A truck's drive motor stands still on a steel shelf. Its gearbox swivels below on a slewing bearing, and the first gear sits on the motor's shaft. Motor and bearing must therefore share one axis within 0.05 mm, and this part sees to it.

Heights count from the shelf's lower seat, which is flat and 282 mm across. The shelf is 12 mm thick there and has a 130 mm hole. The motor stands on top, with a pilot 110 mm in diameter that reaches 8 mm down into that hole. The bearing hangs below. Its outer ring is 248 mm in diameter and is held by eight M10 bolts on a 228 mm circle, the first at 22.5°, which come down through the shelf.

The wheel pushes up with up to 5 kN and sideways with 2.1 kN. We build 90 a year.

Two separate fits in a welded shelf would add up their errors. I put both on one turned piece instead: a 110.04 mm bore for the motor's pilot and a 248.04 mm recess for the bearing. They are cut in one chucking, so only the fits' play remains, 0.02 mm to each side, or 0.04 mm together. That holds for a pilot of exactly 110 mm and a ring of exactly 248 mm. With ordinary H7/h6 tolerances the axes could lie 0.066 mm apart, which is too much. So motor and bearing must be measured first, and bore and recess turned 0.01 to 0.04 mm larger than what they take.

The body is a 6 mm disc clamped between shelf and bearing, with eight 11 mm holes. A rim 3 mm high locates the bearing's edge. Its 256 mm diameter stays within the shelf's machined seat.

A hub of 129.9 mm rises 11.5 mm into the shelf's hole. It places the whole unit to 0.05 mm, and stops 0.5 mm short of the top so that the motor sits on the shelf and not on the hub. C45 turns cleanly and takes the clamping load; blackening leaves the fits at size.

The part in build123d (millimetres):

```python
"""Centring plate. Its rim takes the slewing bearing and its bore the motor's pilot. Both are turned in one chucking, so the motor's shaft lies in the steering axis.
Drawn upside down: z = 0 is the shelf's lower seat, and z points down, so the hub has negative heights."""

import math
from build123d import *

SHELF, SHELF_T, SEAT_DEEP = 360, 15, 1.5
DRIVE_SEAT, SLEW_SEAT = SHELF - SEAT_DEEP, SHELF - SHELF_T + SEAT_DEEP  # faced into both sides of the shelf after welding, flat to 0.05
SLEW_D = 248
SLEW_PCD = 228
CENTRING_T, CENTRING_RIM, CENTRING_HUB, HUB_PLAY, SEAT_PLAY = 6, 3, 130, 0.1, 0.04
MOTOR_PILOT = 110
X, Y, Z = Vector(1, 0, 0), Vector(0, 1, 0), Vector(0, 0, 1)
CUT = Mode.SUBTRACT


def at(point, z=Z, x=None):
    """The place whose z axis points along z."""
    z = Vector(z)
    return Plane(Vector(point), x if x is not None else (Y if abs(z.X) > 0.9 else X - z * z.X), z).location


def circle_of(count, diameter, start=0.0, centre=(0, 0)):
    turns = [math.radians(start + k * 360 / count) for k in range(count)]
    return [(centre[0] + diameter / 2 * math.cos(a), centre[1] + diameter / 2 * math.sin(a)) for a in turns]


def level(spots, z):
    return [(x, y, z) for x, y in spots]


def outline(corners, radius=0.0):
    """A closed sketch through the corners. A third number rounds that corner, radius all others."""
    with BuildSketch() as sketch:
        Polygon(*[c[:2] for c in corners], align=None)
        for corner in corners:
            if r := corner[2] if len(corner) > 2 else radius:
                fillet(sketch.vertices().sort_by_distance((*corner[:2], 0))[0], r)
    return sketch.sketch


def pegs(diameter, spots, along, length, mode=Mode.ADD):
    with Locations(*[at(spot, along) for spot in spots]):
        Cylinder(diameter / 2, length, align=(Align.CENTER, Align.CENTER, Align.MIN), mode=mode)


def holes(diameter, spots, along, depth):
    pegs(diameter, spots, along, depth, CUT)


def turn_about(profile, spots=((0, 0, 0),), along=Z, mode=Mode.ADD):
    """Revolves a profile of (radius, height) about each spot."""
    with BuildPart(mode=Mode.PRIVATE) as body:
        revolve(Plane.XZ * outline(profile), Axis.Z)
    add([at(spot, along) * body.part for spot in spots], mode=mode)


bore, ring, hub, top, rim = (MOTOR_PILOT + SEAT_PLAY) / 2, (SLEW_D + SEAT_PLAY) / 2, (CENTRING_HUB - HUB_PLAY) / 2, CENTRING_T + CENTRING_RIM, SLEW_D / 2 + 4
low = 0.5 + SLEW_SEAT - DRIVE_SEAT
with BuildPart() as plate:
    turn_about([(bore + 1, low), (hub - 1, low), (hub, low + 1), (hub, 0), (rim - 0.5, 0), (rim, 0.5), (rim, top - 0.5), (rim - 0.5, top), (ring + 0.5, top), (ring, top - 0.5),
                (ring, CENTRING_T), (bore, CENTRING_T), (bore, low + 1)])
    holes(11, level(circle_of(8, SLEW_PCD, 22.5), 0), Z, CENTRING_T)

result = plate.part
```
